Battery door for the hand-held remote of a toy; a child must not be able to open it without a tool. 200,000 a year.

Three AAA cells lie side by side, 11.5 mm apart, in an open holder facing the door. The remote's base slopes 20° to the plane of the cells, across their length. Measured square to that plane, the gap from the cells to the base's outer surface is 14.4 mm at the middle cell, 4.2 mm less at one neighbour and 4.2 mm more at the other. The cells must not drop out of their contacts when the remote is dropped.

The seat in the base is 72.4 x 40.4 mm, seen square to the cells, with corners of 3.2 mm, and 1.3 mm deep. Its centre lies 1 mm from the middle cell's line, toward the shallow side. Two 1.7 mm screws stand square to the cells on the middle cell's line, 31.5 mm either side of centre, in wells 6.1 mm across and 3.9 mm deep from the outer surface.

The awkward point is the slope: the door lies at 20° to the cells, but screws and cells want features square to them. An ABS moulding that opens square to the cells, with its parting along the sloping plate, gives both without slides.

The plate is 72 x 40 mm in that view, 0.2 mm clear all round, and 1.2 mm thick. Its outside is sunk 0.1 mm into the base, so the remote doesn't rock on it.

One rib, 20 mm long, stands under the middle of each cell and stops 0.5 mm short of it. A dropped cell can move only that far. Because of the slope the ribs are about 8, 13 and 17 mm high; they taper 0.6° a side to release.

At each screw a cup, 5.7 mm across, enters its well. The head sinks into a 3.5 mm recess and bears 2.6 mm inside the outer surface, so nothing stands proud and only a screwdriver reaches it.

The model, in CadQuery:

```python
"""Remote door, drawn in its place in the remote.

x runs along the cells, from the door's middle; the middle cell lies at y = 11, and the base deepens toward +y.
z is square to the cells, whose side toward the door lies at z = -19; the door's outside faces down.
"""

import math
import cadquery as cq

LARGE_HOLE = 1.9
LARGE_RECESS = 3.5
REMOTE_TILT = 20
REMOTE_TOE, REMOTE_DEEP = (-30, -18.5), -50  # a line of the sloping base, and a level below all of it
REMOTE_BOARD, REMOTE_BOARD_TOP = 1.2, -6.5
HOLDER, HOLDER_Y, AAA = (52, 36, 12), 11, (10.3, 44.3)  # for three AAA cells
DOOR, DOOR_THICK, DOOR_SCREW_X = (72, 42), 1.3, 31.5


def lean(height, draft):
    return abs(height) * math.tan(math.radians(draft))


def polar(radius, angle):
    return radius * math.cos(math.radians(angle)), radius * math.sin(math.radians(angle))


def posts(spots, d, root, tip, draft):
    """Round bosses or core pins, d across at the tip and wider toward the root."""
    cone = cq.Solid.makeCone(d / 2 + lean(tip - root, draft), d / 2, tip - root)
    return cq.Workplane("XY", origin=(0, 0, root)).pushPoints(spots).eachpoint(lambda loc: cone.moved(loc), True)


REMOTE_BASE = cq.Plane((0, *REMOTE_TOE), (1, 0, 0), (0, *polar(1, 90 - REMOTE_TILT)))
CELL_ROWS = [k * (HOLDER[1] - 1.5) / 3 for k in (-1, 0, 1)]
CELL_TOP = REMOTE_BOARD_TOP - REMOTE_BOARD - 1 - AAA[0]
DOOR_SCREWS = [(side * DOOR_SCREW_X, HOLDER_Y) for side in (-1, 1)]
DOOR_SCREW_Z = REMOTE_TOE[1] - lean(HOLDER_Y - REMOTE_TOE[0], REMOTE_TILT) + 2.6


def under_base(offset):
    """All that lies below the sloping base, raised by offset."""
    return cq.Workplane(REMOTE_BASE).workplane(offset=offset).center(0, 40).rect(200, 140).extrude(-50 - offset)


# ribs that keep the cells in
ribs = (
    cq.Workplane("XY", origin=(0, HOLDER_Y, REMOTE_DEEP + 8))
    .pushPoints([(0, y) for y in CELL_ROWS])
    .rect(20, 1.6)
    .extrude(CELL_TOP - 0.5 - (REMOTE_DEEP + 8), taper=0.6)
)

screw_holes = (
    cq.Workplane("XY", origin=(0, 0, DOOR_SCREW_Z))
    .pushPoints(DOOR_SCREWS)
    .circle(LARGE_HOLE / 2)
    .extrude(2)
)

door = (
    cq.Workplane("XY", origin=(0, HOLDER_Y - 1, REMOTE_DEEP))
    .rect(DOOR[0], DOOR[1] - 2)
    .extrude(-10 - REMOTE_DEEP)
    .edges("|Z")
    .fillet(3)
    .intersect(under_base(DOOR_THICK))
    .union(posts(DOOR_SCREWS, LARGE_RECESS + 2.2, DOOR_SCREW_Z - 5, DOOR_SCREW_Z + 1.3, 0.5))
    .union(ribs)
    .cut(under_base(0.1))
    .cut(posts(DOOR_SCREWS, LARGE_RECESS, DOOR_SCREW_Z - 6, DOOR_SCREW_Z, 0.5))
    .cut(screw_holes)
)

result = door
```
